- Clamps a terminal box to the end of a hollow shaft and lets nine leads through.
- Datum: the seat inside the box; depths run towards the shaft.
- Box floor: 4 thick, hole of 14.5, round seat of 38.
- Shaft: end face at 4, thread M14 x 1.5 inside. Another threaded piece lies in it from 25.5 on.
- An O-ring, 14 bore and 1.5 cord, lies between box and shaft. Clamping must close a recess 1.15 deep over it.
- A terminal block, fitted afterwards, hangs 8 above the seat.
- The leads need a passage of about 8 and are pulled through by hand. They hang out of the shaft before the box is clamped.
- Damp air; 2,000 a year.

Clamp and passage can be one piece: a hollow screw. Its shank is M14 × 1.5 and 19 long, which puts 15 mm into the shaft and ends 6.5 mm before the other piece.

The bore is 8.2. At the head its edge has a 1 mm chamfer, because the leads bend there. At the shank end a sharp edge can cut the leads' insulation as they are pulled through, so the bore has a 0.5 mm chamfer there too, which leaves 1.4 mm of the end face.

Under the head the thread is relieved to 11.7 over 3.15 mm. That is less than the floor's 4 mm, so full thread meets the shaft and the head can pull right down, closing the O-ring's recess. The relief leaves a wall of 1.75, or 55 mm². At a yield of about 240 MPa that carries 13 kN, far more than an O-ring needs.

A hexagon of 18 across flats takes a tubular box spanner, which goes over the leads; a common socket is closed behind and would crush them. The head is 4 high, which leaves 4 mm under the terminal block. I turn it from hexagon bar in 303, which cuts more freely than 304.

The part in CadQuery (millimetres):

```python
"""Connection nipple. z = 0 is the seat inside the box; the shank runs towards the shaft, to -z."""

import math

import cadquery as cq

NIPPLE_D = 14
LEAD_BORE = 8.2
NIPPLE_AF, NIPPLE_HEAD, NIPPLE_L, NIPPLE_RELIEF_D, NIPPLE_RELIEF_L = 18, 4, 19, 11.7, 3.15
NIPPLE_HEAD_OUTSIDE = [(NIPPLE_AF - 1, NIPPLE_HEAD), (NIPPLE_AF + 4, NIPPLE_HEAD - 1.5)]
NIPPLE_SHANK = [(NIPPLE_D - 2, -NIPPLE_L), (NIPPLE_D, -NIPPLE_L + 1), (NIPPLE_D, 0), (NIPPLE_AF + 4, 0)]

# (diameter, z) corners, with the 1 mm chamfers at the shank end and the bore mouth,
# and one of 0.5 mm in the bore at the shank end, where the leads are pulled in
corners = [
    (LEAD_BORE, -NIPPLE_L + 0.5),
    (LEAD_BORE + 1, -NIPPLE_L),
    *NIPPLE_SHANK,
    *NIPPLE_HEAD_OUTSIDE[::-1],
    (LEAD_BORE + 2, NIPPLE_HEAD),
    (LEAD_BORE, NIPPLE_HEAD - 1),
]

hexagon = (
    cq.Workplane("XY")
    .polygon(6, NIPPLE_AF / math.cos(math.pi / 6))
    .extrude(NIPPLE_L, both=True)
)

relief = (
    cq.Workplane("XY", origin=(0, 0, -NIPPLE_RELIEF_L))
    .circle((NIPPLE_D + 1) / 2)
    .circle(NIPPLE_RELIEF_D / 2)
    .extrude(NIPPLE_RELIEF_L)
)

nipple = (
    cq.Workplane("XZ")
    .polyline([(d / 2, z) for d, z in corners])
    .close()
    .revolve(360, (0, 0), (0, 1))
    .intersect(hexagon)
    .cut(relief)
)

result = nipple
```
